A solar cleaning robot carries its own charging panel, a thin laminate screwed down along its long sides. The middle of one short edge is free, and this part holds it down.

- It sits on a flat sheet cover, over a 5.5 mm hole for an M5 screw. Take that hole's axis and the cover's top face as datum.
- The cover ends 18 mm from the axis. The panel's edge begins at 20 mm, and its top face is 3.8 mm above the cover.
- Wind lift: 25 N per clamp.
- Nothing may stand more than 12 mm above the cover, screw head included.
- Outdoors, -20 to +60 °C, full sun.
- 400 a year.

The clamp is a stepped bar: a foot on the cover and a lip on the panel. The section is the same along its whole width, but 400 pieces of 50 mm are only some 20 m, or 16 kg, a year. That is too little for a die of its own, since a press commonly wants some hundreds of kilos a run. So I mill the underside of stock 50 × 8 mm flat bar in 6063, 1 mm off the foot and 4.8 mm off the lip, then saw it to length and drill one hole.

The foot runs from 17 mm behind the screw to the cover's edge at 18 mm. There the underside steps up by 3.8 mm, level with the panel's top, so the lip rests on the laminate without bending it. The lip ends at 33 mm and covers 13 mm of panel.

At 7 mm overall the lip is 3.2 mm thick. With 25 N at its tip it sees 25 × 15 / 85 = 4 MPa, and an M5 button head stays under the 12 mm limit. Powder coat protects it outdoors.

The model, in CadQuery:

```python
"""Panel clamp."""

import cadquery as cq

CLEAR = {3: 3.4, 4: 4.5, 5: 5.5, 6: 6.6, 8: 9, 10: 10.5, 12: 12.5, 16: 16.5, 22: 22.5}
COVER_T = 1.2
SOLAR_Y = (165, 2070)
SOLAR_T = 5
CLAMP_W = 50
CLAMP_Y = (128, 178)
CLAMP_H = 7
CLAMP_BOLT_Y = 145

CLAMP_STEP = (SOLAR_Y[0] - 2 - CLAMP_BOLT_Y, SOLAR_T - COVER_T)
CLAMP_SECTION = [(CLAMP_Y[0] - CLAMP_BOLT_Y, 0), (CLAMP_STEP[0], 0), CLAMP_STEP, (CLAMP_Y[1] - CLAMP_BOLT_Y, CLAMP_STEP[1]),
                 (CLAMP_Y[1] - CLAMP_BOLT_Y, CLAMP_H), (CLAMP_Y[0] - CLAMP_BOLT_Y, CLAMP_H)]

piece = (
    cq.Workplane("YZ")
    .polyline(CLAMP_SECTION)
    .close()
    .extrude(CLAMP_W / 2, both=True)
    .cut(cq.Workplane("XY").circle(CLEAR[5] / 2).extrude(CLAMP_H))
)

result = piece
```
